Below the lidar slot, our robot's nose needs a skirt from z = 95 to z = 144 above the floor. With x forward from the drive axle and y from the middle, it continues the side skins, which are 1.2 mm painted steel with outer faces at y = ±235 and end at x = 110. The joint should not show.

Inside it lies a base plate, z = 128 to 132, that reaches x = 340 between y = ±188. Nothing may stand further forward than x = 420. This is the first thing to touch a door frame or a shoe; a stay fixed to the base plate will back the lower edge, so knocks should land there. The stay and the slot's floor will be cut to suit your shape. 200 robots a year, wiped daily.

To weld invisibly to the side skins it has to match them, so it is a strip of 1.2 mm DC01, laser cut, rolled, butt welded at x = 110, ground flush and powder coated with them.

Knocks should meet the stay, so the skirt leans in by 22 degrees going up. Its lower edge reaches x = 376 and its upper edge only x = 356, and the edge with the stay behind it touches first.

The front is a 1,600 mm bow with 50 mm corners, with 3 mm flats between the rolled radii. The lean tilts the whole curve about a crosswise axis, so the sides stay upright and flat at y = ±235 and run straight into the skins. It also remains a plain cylinder that rolls without stretching; the cutting file gives the blank the curved edges that come out level. The base plate's front corners keep about 7 mm of clearance.

The model, in CadQuery:

```python
"""Nose skirt."""

from math import asin, atan2, cos, degrees, hypot, radians, sin
import cadquery as cq

HALF_W = 235
HEM_Z = 95
SKIN_T = 1.2
NOSE_R = 50
BOW_R = 1600
ROLL_FLAT = 3  # straight between two rolled radii
SKIRT_X, SKIRT_LEAN = 376, -22  # tip at the hem; the skirt leans in
SLOT_X = 110
SLOT_Z0 = 144


def block(xs, ys, zs):
    """A box between two x, two y and two z."""
    spans = [sorted(pair) for pair in (xs, ys, zs)]
    return (
        cq.Workplane("XY")
        .box(*(b - a for a, b in spans), centered=False)
        .translate(tuple(a for a, _ in spans))
    )


def nose_angle(bow, corner):
    """Half the angle of the bow, such that bow, flat and corner together reach the side."""
    return degrees(asin((HALF_W - corner) / hypot(bow - corner, ROLL_FLAT)) - atan2(ROLL_FLAT, bow - corner))


def nose_outline(plane, inset, length, bow=BOW_R, corner=NOSE_R):
    """The bowed nose with its round corners; the skin's tip lies at the origin, the sides run back by length."""
    a = radians(nose_angle(bow, corner))
    r = corner - inset
    side = HALF_W - inset
    # centre of the round corner
    cx = (bow - corner) * cos(a) - bow - ROLL_FLAT * sin(a)
    cy = HALF_W - corner
    mid = (a + radians(90)) / 2
    front_x, front_y = (bow - inset) * cos(a) - bow, (bow - inset) * sin(a)
    turn_x, turn_y = cx + r * cos(a), cy + r * sin(a)
    mid_x, mid_y = cx + r * cos(mid), cy + r * sin(mid)
    return (
        cq.Workplane(plane)
        .moveTo(-length, -side)
        .lineTo(cx, -side)
        .threePointArc((mid_x, -mid_y), (turn_x, -turn_y))
        .lineTo(front_x, -front_y)
        .threePointArc((-inset, 0), (front_x, front_y))
        .lineTo(turn_x, turn_y)
        .threePointArc((mid_x, mid_y), (cx, side))
        .lineTo(-length, side)
        .close()
    )


def nose_plane(x, z, lean):
    """Square to the leaning nose, through its tip."""
    a = radians(lean)
    return cq.Plane(origin=(x, 0, z), xDir=(cos(a), 0, -sin(a)), normal=(sin(a), 0, cos(a)))


plane = nose_plane(SKIRT_X, HEM_Z, SKIRT_LEAN)
band = (
    nose_outline(plane, 0, 900)
    .extrude(400, both=True)
    .cut(nose_outline(plane, SKIN_T, 901).extrude(401, both=True))
    .intersect(block((SLOT_X, 2 * SKIRT_X), (-2 * HALF_W, 2 * HALF_W), (HEM_Z, SLOT_Z0)))
)

result = band
```
